When a plasma cleaner is off its microscope, this part closes the outlet against dust and fingerprints. The outlet may also be pumped down with it on.

Requirements:
- It fits a KF40 joint to ISO 2861, opposite a 55 mm flange.
- The centring ring between them has a 41 mm lip that stands 2.05 mm into the part. Its O-ring is FKM.
- A clamp with flanks at 15° presses the two flanges together. Its jaws reach in to a diameter of 48.2 mm.
- The clamp extends 5.5 mm beyond this part's sealing face. Nothing should stand out farther, because the cleaner's length is limited with the part fitted.
- It carries 1 bar from outside against vacuum.
- It must bring no grease, paint or loose metal to the vacuum side, and must survive frequent removal.
- The volume is 300 a year.

A plain disc of 304L does the job. It is turned from bar and passivated, so nothing on it can flake, and its sealing face stands up to frequent handling.

The rim follows KF40: 55 mm across, 3 mm thick at the edge, with a back at 15° for the clamp. The recess of 41.2 × 2.5 mm centres the ring's lip with 0.1 mm all round and leaves 0.45 mm under it. The faces therefore close on the O-ring and not on the lip.

The slope runs in to a diameter of 40 mm, past the clamp's jaws at 48.2 mm, so they bear only on the taper. At 5 mm thick it stays inside the clamp's width and adds no length.

Behind the recess 2.5 mm of steel remain. As a plate resting freely on its edge, it sees 1.24 × 0.1 MPa × (20.6 / 2.5)² = 8 MPa; the steel yields at about 170.

CAD program (build123d, mm):

```python
"""Blank cap."""

from math import radians, tan
from build123d import *

FINE_EDGE = 0.2
KF40_D = 55
KF40_RECESS = 41.2
KF_RIM, KF_TAPER, KF_RECESS_DEEP = 3, 15, 2.5
KF_BLEND = 0.8  # from the flange's back into its neck
BLANK_FLAT_D = 40


def half_section(*points):
    """The outline of a turned piece: corners (r, z), or (r, z, radius) where they are rounded."""
    with BuildSketch(Plane.XZ) as section:
        with BuildLine():
            Polyline(*[point[:2] for point in points], close=True)
        make_face()
        for r, z, *radius in points:
            if any(radius):
                fillet(section.vertices().sort_by_distance((r, z))[0], *radius)
    return section.sketch


def kf_back(flange, d):
    """How thick a KF flange is at diameter d."""
    return KF_RIM + (flange - d) / 2 * tan(radians(KF_TAPER))


def kf_outline(flange, recess, neck, blend=KF_BLEND):
    """A KF flange with its face on z = 0, from the floor of the recess round to the neck."""
    inside, outside = recess / 2, flange / 2
    return [(inside, KF_RECESS_DEEP), (inside, FINE_EDGE), (inside + FINE_EDGE, 0), (outside - FINE_EDGE, 0), (outside, FINE_EDGE),
            (outside, KF_RIM), (neck / 2, kf_back(flange, neck), blend)]


with BuildPart() as cap:
    revolve(half_section(*kf_outline(KF40_D, KF40_RECESS, BLANK_FLAT_D, blend=0),  # KF40
                         (0, kf_back(KF40_D, BLANK_FLAT_D)), (0, KF_RECESS_DEEP)), Axis.Z)

result = cap.part
```
